Each end of a magnet-filled piston in a 32 mm air cylinder needs a part that centres it, carries its seal and passes on 563 N of thrust. From the face of the last yoke (31.2 mm across), a split bearing ring, 29.05 mm inside, 31.8 mm outside and 3.7 mm long, comes first; a rubber bumper, 30 x 10.6 x 2 mm, must end at 11.9 mm; and a nut with a 14 mm hexagon flange clamps everything along a 7.95 mm shaft, past which no air may leak. Only one end of the piston carries the seal, 24 mm inside and 3 mm wide, yet one design should serve both ends, 6,000 a year.

Making both ends alike means the same seal groove in each: one takes the seal, the other holds grease. The groove is 24 mm at its root and 3.4 mm wide.

The bearing ring sits on a 29 mm step, 4 mm long and open toward the yoke, which then shuts it in with 0.3 mm of end play. The body is 31.4 mm across, so the ring touches the bore and the aluminium does not.

The bumper seats at 9.9 mm, round an 11 mm hub that stretches it slightly. The hub is 1.7 mm high, 0.3 less than the rubber, so the nut's flange pinches the bumper and then stops on metal.

A recess at the yoke face holds an 8 x 1.5 O-ring on the shaft. The part is turned from 6061-T6 in two chuckings and anodised.

The part in OpenSCAD (millimetres):

```openscad
// Piston end. z = 0 against the end yoke. Both ends are alike: one groove takes the seal, the other holds grease.

$fn = 96;

BORE = 32;
STROKE = 300;
STROKE_ALLOWANCE = 0.7;  // the stroke is sold as 0 to +1.5, so the tube is cut this much over
FULL_STROKE = STROKE + STROKE_ALLOWANCE;
EDGE = 0.5;  // chamfer on outer edges and lead-ins
SMALL_EDGE = 0.3;
CORD_GLAND = 1.2;
CORD_GROOVE_W = 2;
TUBE_L = 390 + STROKE_ALLOWANCE;
SPIGOT_L = 14;
MAGNETS = 3;
MAGNET_T = 9;
YOKE_T = 2.8;
POLE_PITCH = MAGNET_T + YOKE_T;
STACK_L = MAGNETS * POLE_PITCH + YOKE_T;
PISTON_L = TUBE_L - 2 * SPIGOT_L - FULL_STROKE;  // over the bumpers
BUMPER_T = 2;
PISTON_END_D = 31.4;
PISTON_END_BORE = 8;
PISTON_END_L = (PISTON_L - STACK_L) / 2 - BUMPER_T;
HUB_D = 11;
HUB_L = 1.7;  // lower than the bumper, so that the nut clamps it
INNER_RING_SEAT_D = 29;
INNER_RING_SEAT_L = 4;
PISTON_GROOVE_D = 24;
PISTON_GROOVE_W = 3.4;
PISTON_GROOVE_Z = 5.1;
SHAFT_RING_SEAT_D = PISTON_END_BORE + 2 * CORD_GLAND;

// Half of a round piece's section, from [diameter, z] corners.
module half_section(corners) {
    polygon([for (c = corners) [c[0] / 2, c[1]]]);
}

// The section of a groove or recess that starts at z.
module band(inner_d, outer_d, z, width) {
    half_section([[inner_d, z], [outer_d, z], [outer_d, z + width], [inner_d, z + width]]);
}

top = PISTON_END_L + HUB_L;

rotate_extrude()
difference() {
    half_section([
        // shaft ring seat, with its lead-in
        [PISTON_END_BORE, CORD_GROOVE_W],
        [SHAFT_RING_SEAT_D, CORD_GROOVE_W],
        [SHAFT_RING_SEAT_D, SMALL_EDGE],
        [SHAFT_RING_SEAT_D + 2 * SMALL_EDGE, 0],
        // inner ring seat
        [INNER_RING_SEAT_D - 2 * EDGE, 0],
        [INNER_RING_SEAT_D, EDGE],
        [INNER_RING_SEAT_D, INNER_RING_SEAT_L],
        // piston
        [PISTON_END_D, INNER_RING_SEAT_L],
        [PISTON_END_D, PISTON_END_L - EDGE],
        [PISTON_END_D - 2 * EDGE, PISTON_END_L],
        // hub
        [HUB_D, PISTON_END_L],
        [HUB_D, top - SMALL_EDGE],
        [HUB_D - 2 * SMALL_EDGE, top],
        [PISTON_END_BORE, top]
    ]);
    band(PISTON_GROOVE_D, BORE, PISTON_GROOVE_Z, PISTON_GROOVE_W);
}
```
